- This shaft carries a camera's turning upper half in two ball bearings, while electrical leads run up its middle.
- Datum: top of the upper bearing, z = 0.
- Bearings 8 × 14 × 4, at z −4 to 0 and −11.8 to −7.8; inner rings Ø9 outside. Their fixed housing ends at z 0, the coils round it at −0.1.
- Below the lower bearing: a wave washer 0.2 mm high at work, then a DIN 471 circlip for 8 mm.
- A ring magnet, 12 × 7.68 × 1.5, must end at z −15; a sensor board lies at −15.5.
- Above: a 0.76 mm rotor cup from z 1.8, then a plate with a Ø8.6 bore, three M1.6 threads on radius 6.7 at 0, 135 and 225°, and a Ø2 dowel at 180°. A guard fills that bore from z 4.76.
- Plugs 4.2 mm across must pass.
- Load: 50 N sideways at z 40, or 50 N down.
- 100,000 a year, indoors.

Leads through the middle make this a tube, and the bearings fix its outside at 8 mm. The bore is 6.6 mm, which passes the plugs freely. Worst bending is at the middle of the upper bearing: 50 × 42 = 2,100 N·mm, or 78 MPa in a 7.99/6.6 mm section. Stainless 420, turned, hardened and ground, has ample strength and gives a hard journal.

A Ø8.9 collar, 0.3 mm high, rests on the inner ring alone and lifts the Ø18 flange clear of the fixed housing. The flange is 1.5 mm thick. Its three screws are countersunk, because proud heads would rub on the housing. The dowel hole is Ø2.1.

The upper pilot, Ø8.54, centres both cup and plate and ends at z 4.56, 0.2 mm short of the guard. At the lower end a Ø7.6 groove takes the circlip and leaves a 0.5 mm wall, but no bending reaches it. A Ø7.6 spigot with a shoulder seats the ring magnet. Both mouths of the bore are chamfered.

CAD program (OpenSCAD, mm):

```openscad
// Pan shaft. Here z = 0 lies 9 mm below the brief's datum: the top of the upper bearing is at z = 9.

$fn = 96;
eps = 0.01;

ENCODER_T = 1.5;
COLLAR_L = 0.3;
HUB_FLANGE_T = 1.5;
STUB_L = 2;
CUP_T = 0.76;
COIL_Z = 2.9;
ROTOR_SCREW_ANGLES = [0, 135, 225];
ROTOR_DOWEL_ANGLE = 180;
DOWEL_CLEAR = 2.1;

stack = 4;
coil = 1;
shaft_d = 8;
bore_d = 6.6;
pilot_l = 2.8;
hub_d = 18;
rotor_screw_r = 6.7;
wave_h = 0.2;
groove_d = 7.6;
clip_t = 0.8;
clip_land = 0.7;

stack_z = COIL_Z + coil;
tube_top = stack_z + stack + coil + 0.1;
hub_z = tube_top + COLLAR_L;
cup_z = hub_z + HUB_FLANGE_T;
face = cup_z + CUP_T;
stub_d = shaft_d + 0.6;
clip_z = -pilot_l - wave_h - clip_t;
shoulder = clip_z - clip_land;  // the encoder's magnet seats here
end = shoulder - ENCODER_T;

M16_CLEAR = 1.8;
M16_SINK_D = 3;

// Radii of the journal, the collar behind it and the pilot for cup and link.
r = shaft_d / 2 - 0.005;
collar = shaft_d / 2 + 0.45;
stub = stub_d / 2 - 0.03;

bore = bore_d / 2;
groove = groove_d / 2;
lead_in = 0.15;
top = face + STUB_L;
slot = clip_z + clip_t + 0.1;

// Places its children at a radius and angle about the axis.
module polar(radius, degrees) {
    rotate([0, 0, degrees]) translate([radius, 0, 0]) children();
}

// Clearance hole for an M1.6 countersunk screw whose head lies flush with the hub's lower face.
module countersunk_hole() {
    clear_r = M16_CLEAR / 2;
    sink = (M16_SINK_D - M16_CLEAR + 0.4) / 2;
    rotate_extrude()
        polygon([
            [0, hub_z - eps],
            [clear_r + sink + eps, hub_z - eps],
            [clear_r, hub_z + sink],
            [clear_r, cup_z + eps],
            [0, cup_z + eps]
        ]);
}

module shaft() {
    difference() {
        rotate_extrude()
            polygon([
                [bore, end + lead_in], [bore + lead_in, end],
                [groove - 0.1, end], [groove, end + 0.3],
                [groove, shoulder], [r, shoulder],
                [r, clip_z], [groove, clip_z],
                [groove, slot], [r, slot],
                [r, tube_top], [collar, tube_top],
                [collar, hub_z], [hub_d / 2, hub_z],
                [hub_d / 2, cup_z], [stub, cup_z],
                [stub, top - 0.3], [stub - 0.3, top],
                [bore + lead_in, top], [bore, top - lead_in]
            ]);

        for (a = ROTOR_SCREW_ANGLES)
            polar(rotor_screw_r, a) countersunk_hole();

        polar(rotor_screw_r, ROTOR_DOWEL_ANGLE)
            translate([0, 0, hub_z - eps])
                cylinder(d = DOWEL_CLEAR, h = HUB_FLANGE_T + 2 * eps);
    }
}

shaft();
```
